At the free end of a cantilevered tray that carries a target figure, this piece joins the two side cheeks and shields what lies in the tray from rifle fire; one is needed per robot, 60 a year. With y from the tray's middle and heights from its underside, the cheeks' inner faces are at y ±104 and their tops at 44 mm, and the tray's floor is 6 mm thick. A plate floating on rubber is lowered in from above, and its two ears, 26 mm wide and at 20 to 26 mm height, must stick out at y ±56 without touching, while two mounting screws at the tray's far end, at y ±22.6 and 36.6 mm height, are tightened with a long hexagon key from this end.

It has to become one stiff piece with its neighbours and stop bullets, so I make it from 6 mm wear steel, cut by laser and welded to the cheeks and the floor. The heat softens a strip beside each weld, which I accept for the stiffness. Paint follows on the complete tray.

The plate is 208 x 44 mm and fills the gap between the cheeks. Two notches, open at the top, let the floating plate drop in. They are 30 mm wide, so each ear has 2 mm a side, and they go down to 7 mm, which leaves 13 mm below the ear and keeps the cut just above the floor. Their lower corners have a 6 mm radius.

Two 7 mm holes in line with the far screws let the key through. They lie between the notches, with nearly 4 mm of steel above them.

The model, in CadQuery:

```python
"""Tray rim, drawn lying flat: x runs across the tray from its middle, y is the height above the tray's underside, and z runs through the plate's thickness.

PIVOT_Z, TRAY_Z, TRAY_TOP and NOTCH_Z are heights from the ground; the tray's underside is at TRAY_Z.
"""

import math
import cadquery as cq

BOTH = (-1, 1)
ARMOUR = 6
PIVOT_Z = 705
SHAFT_CIRCLE = 64
TRAY_D = 220
TRAY_Z = 691
TRAY_TOP = 735
TRAY_T = ARMOUR
TRAY_INNER = TRAY_D / 2 - TRAY_T
EAR_W = 26
CUP_Y = 56
NOTCH_Z, ACCESS_D = 698, 7


def ring_of(count, circle, start=0):
    return [(circle / 2 * math.cos(a), circle / 2 * math.sin(a)) for a in (math.radians(start + 360 * k / count) for k in range(count))]


TRAY_BOLTS = ring_of(4, SHAFT_CIRCLE, 45)

notches = (
    cq.Workplane("XY")
    .pushPoints([(s * CUP_Y, NOTCH_Z - TRAY_Z) for s in BOTH])
    .box(EAR_W + 4, 2 * (TRAY_TOP - NOTCH_Z), TRAY_T, centered=(True, False, False))
    .edges("|Z")
    .fillet(6)
)

rim = (
    cq.Workplane("XY")
    .box(2 * TRAY_INNER, TRAY_TOP - TRAY_Z, TRAY_T, centered=(True, False, False))
    .cut(notches)
    .faces(">Z")
    .workplane(origin=(0, 0, TRAY_T))
    .pushPoints([(y, PIVOT_Z - TRAY_Z + z) for y, z in TRAY_BOLTS if z > 0])
    .hole(ACCESS_D)  # the driver's way to the upper screws
)

result = rim
```
